The right skirt of a pavement sweeper is a flat 1.8 kg sheet that comes off to change the roller brush. This part backs the skirt's lower screws and stays on the machine.

Datum: y aft from the front face, z up from the ground, depth inward from the skirt's inner face.
- Skirt screws, M5, at (y, z) = (536, 314), (832, 314), (504, 215), (914, 215).
- The deck's underside is at z 446. It has screw holes for M5 at depth 44, y 512 and 928.
- The deck's folded edge fills the first 2.3 mm of depth, down to z 385.
- A leg stands at depth 10 and beyond, y 586 to 624.
- The roller, 280 mm across, must pass straight out with its axis at y 765, z 140.
- Jolts of 5 g on the skirt; about 50 N reaches this part sideways.
- Wet and dusty; 200 a year.

Only the space above and beside the roller's way is free, so the frame is an upside-down U hung from the deck. Two stays, 64 mm wide, end at z 193. A lintel from z 288 to 335 joins them, 8 mm above the roller's top. The rear stay's corner clears the bristles by just over 1 mm.

It is one piece of 3.04 mm aluminium 5052, laser cut and folded, and it needs no paint. Above the lintel each stay leans in by 8 mm, which takes it behind the deck's folded edge. It then turns inward in a 52 mm flange under the deck.

All six screws need threads that survive repeated removal, so the holes are 6.4 mm for self-clinching M5 nuts. With 25 N on each stay at the lowest screw, 231 mm below the deck, bending is 25 × 231 / 98.6 = 59 MPa, well under the alloy's yield.

The part in build123d (millimetres):

```python
"""Right skirt frame. y and z are as in the brief; x runs to the machine's left from its middle,
so the right skirt's inner face is at x = -498.1, and depth runs from there toward +x."""

from math import radians, sqrt, tan
from build123d import *

THIN = 1.52
SKIN = 1.9
DECK_T = 2.28
SHEET = 3.04
PLATE = 6.35
HEAVY = 9.53
BEND_R = {THIN: 1.6, SKIN: 2.5, DECK_T: 2.5, SHEET: 3.5, PLATE: 10, HEAVY: 12}  # inside
CLINCH = {4: (5.4, 7.9, 2), 5: (6.4, 8.7, 2), 6: (8.7, 11, 4)}  # self-clinching nuts: hole, body, height
HALF, LENGTH, BELT_Z = 500, 1600, 450  # BELT_Z: the level seam
CORNER_Y = 110
TAIL_Y = 1505
STAY_Y, STAY_W, STAY_Z, STAY_LEAN, STAY_FLANGE, LINTEL_Z = (512, 928), 64, 193, 8, 52, (288, 335)  # the frame behind a skirt; the roller passes between its stays
DECK_Z = BELT_Z - SKIN
FRAME_Z = DECK_Z - DECK_T
UP = (0, 0, 1)
LEFT = (1, 0, 0)
RIGHT = (-1, 0, 0)
AFT = (0, 1, 0)
HANGING = (Align.CENTER, Align.CENTER, Align.MAX)


def facet(a, b, c):
    """The outward plane of the body through three corners; its x runs level."""
    a, b, c = Vector(a), Vector(b), Vector(c)
    normal = (b - a).cross(c - a).normalized()
    if normal.dot(a - Vector(0, LENGTH / 2, BELT_Z)) < 0:
        normal = -normal
    return Plane(a, x_dir=Vector(UP).cross(normal), z_dir=normal)


def meet(*planes, x=None, y=None, z=None):
    """The point that lies on the planes and has the coordinates given: three conditions in all."""
    rows = [(p.z_dir, p.z_dir.dot(p.origin)) for p in planes] + [(Vector(n), v) for n, v in ((LEFT, x), (AFT, y), (UP, z)) if v is not None]
    (a, p), (b, q), (c, r) = rows
    return (b.cross(c) * p + c.cross(a) * q + a.cross(b) * r) / a.dot(b.cross(c))


def at(point, way=UP, across=None):
    """A place whose z points this way."""
    return Location(Plane(point, x_dir=across or (AFT if abs(Vector(way).normalized().X) > 0.9 else LEFT), z_dir=way))


def on(plane, **where):
    return at(meet(plane, **where), plane.z_dir, plane.x_dir)


def other(point):
    return Vector(-point.X, point.Y, point.Z)


def both(*places):
    """The places on the left, then their images on the right."""
    return [*places, *(at(other(Plane(p).origin), other(Plane(p).z_dir), -other(Plane(p).x_dir)) for p in places)]


def raised(places, height):
    return [p * Pos(0, 0, height) for p in places]


def grid(xs, ys, z=0, way=UP):
    return [at((x, y, z), way) for x in xs for y in ys]


def pm(size, middle=0):
    return middle - size, middle + size


SIDE_CORNER, SIDE_END = Vector(HALF, CORNER_Y, BELT_Z), Vector(HALF, TAIL_Y, BELT_Z)
SIDE = facet(SIDE_CORNER, SIDE_END, (HALF, 0, 0))
SKIRT_FRAME_SCREWS = both(on(SIDE, y=536, z=314), on(SIDE, y=832, z=314), on(SIDE, y=504, z=215), on(SIDE, y=914, z=215))
STAY_SCREWS = both(*grid([HALF - 46], STAY_Y, DECK_Z))


def holes(places, d, depth=14):
    """Holes from each place inward, in the piece being built."""
    with Locations(*raised(places, 1)):
        Cylinder(d / 2, depth + 1, align=HANGING, mode=Mode.SUBTRACT)


def fold(t, inward, *facets, seam=0):
    """Adds a folded sheet to the piece being built. Each facet is the outline of its outer face, the first with its metal toward inward;
    each further one is bent from an earlier one along its first edge. Free edges stand back by seam; bends that end in metal get a round relief."""
    r, faces, bends = BEND_R[t], [], []
    same = lambda p, q: (p - q).length < 1e-4
    edges = lambda pts: list(zip(pts, pts[1:] + pts[:1]))
    normal = lambda pts: sum(((p - pts[0]).cross(q - pts[0]) for p, q in edges(pts)), Vector()).normalized()
    between = lambda v, p, q: abs((v - p).length + (q - v).length - (q - p).length) < 1e-6
    for pts in ([Vector(p) for p in f] for f in facets):
        if not faces:
            faces.append(pts if normal(pts).dot(Vector(inward)) < 0 else pts[::-1])
            continue
        parent, p, q = next((f, p, q) for f in faces for p, q in edges(f) if between(pts[0], p, q) and between(pts[1], p, q))
        a, b = sorted(pts[:2], key=lambda v: (v - p).length)
        k = next(k for k, v in enumerate(parent) if v is p) + 1
        parent[k:k] = [v for v in (a, b) if not same(v, p) and not same(v, q)]
        child = pts[::-1] if a is pts[0] else pts
        angle, convex = normal(parent).get_angle(normal(child)), normal(parent).dot(pts[2] - a) < 0
        faces.append(child)
        bends.append((a, b, normal(parent), angle, convex, (r + t * convex) * tan(radians(angle / 2))))

    def setback(face, p, q):
        for a, b, *_, back in bends:
            if same(a, p) and same(b, q) or same(a, q) and same(b, p):
                return back
        mates = [f for f in faces if f is not face and any(same(u, q) and same(v, p) for u, v in edges(f))]  # two flanges meet in a corner
        return max([seam] + [t * tan(radians(normal(face).get_angle(normal(f)) / 2)) + 0.2 for f in mates])

    trimmed, reach = [], []
    for face in faces:
        n, corners = normal(face), []
        for (p, v), (_, q) in zip(edges(face)[-1:] + edges(face), edges(face)):
            e, f, back_e, back_f = (v - p).normalized(), (q - v).normalized(), setback(face, p, v), setback(face, v, q)
            turn = e.cross(f).dot(n)
            spots = [v + (f * back_e - e * back_f) / turn] if abs(turn) > 1e-6 else [v + n.cross(e) * back for back in dict.fromkeys((back_e, back_f))]
            corners += spots
            reach += [(v, (s - v).length, abs(turn - 1) < 1e-6) for s in spots]
        trimmed.append(corners)

    def relief(v):
        here = [(far, square) for w, far, square in reach if same(v, w)]
        plain = len(here) == 2 and all(square for _, square in here) and abs(here[0][0] - here[1][0]) < 1e-6
        return max(far for far, _ in here) + (0 if plain else 0.6 * t), plain

    for face, corners in zip(faces, trimmed):
        plane = Plane(face[0], x_dir=face[1] - face[0], z_dir=normal(face))
        flat = lambda v: tuple(plane.to_local_coords(v))[:2]
        with BuildSketch(plane) as sketch:
            Polygon(*map(flat, corners), align=None)
            for v in face:
                if any(same(v, a) or same(v, b) for a, b, *_ in bends) and not relief(v)[1]:
                    with Locations(flat(v)):
                        Circle(relief(v)[0], mode=Mode.SUBTRACT)
        extrude(sketch.sketch, amount=t, dir=-plane.z_dir)
    for a, b, n, angle, convex, back in bends:
        e = (b - a).normalized()
        p, q = (v + n.cross(e) * back + e * way * sqrt(max(round(relief(v)[0] ** 2 - back**2, 9), 0)) for v, way in ((a, 1), (b, -1)))
        revolve(Face(Wire.make_polygon([p, q, q - n * t, p - n * t])), Axis(p - n * (r + t), e) if convex else Axis(p + n * r, -e), angle)


def strip(way, width, *path):
    """The facets of a strip of this width that follows a path."""
    half = Vector(way) * width / 2
    return [[Vector(p) - half, Vector(p) + half, Vector(q) + half, Vector(q) - half] for p, q in zip(path, path[1:])]


def make_left_skirt_frame():  # two stays hang from the deck, behind its apron, and a lintel joins them
    with BuildPart() as frame:
        x, (low, high) = HALF - SKIN, LINTEL_Z
        (front, near), (far, rear) = (pm(STAY_W / 2, y) for y in STAY_Y)
        face = [(x, y, z) for y, z in ((front, high), (rear, high), (rear, STAY_Z), (far, STAY_Z), (far, low), (near, low), (near, STAY_Z), (front, STAY_Z))]
        fold(SHEET, RIGHT, face, *(facet for y in STAY_Y for facet in strip(AFT, STAY_W, (x, y, high), (x - STAY_LEAN, y, FRAME_Z), (x - STAY_LEAN - STAY_FLANGE, y, FRAME_Z))))
        holes(SKIRT_FRAME_SCREWS[:4] + STAY_SCREWS[:2], CLINCH[5][0])
    return frame.part


part = make_left_skirt_frame()

with BuildPart() as image:
    add(mirror(part, Plane.YZ, mode=Mode.PRIVATE))

result = image.part
```
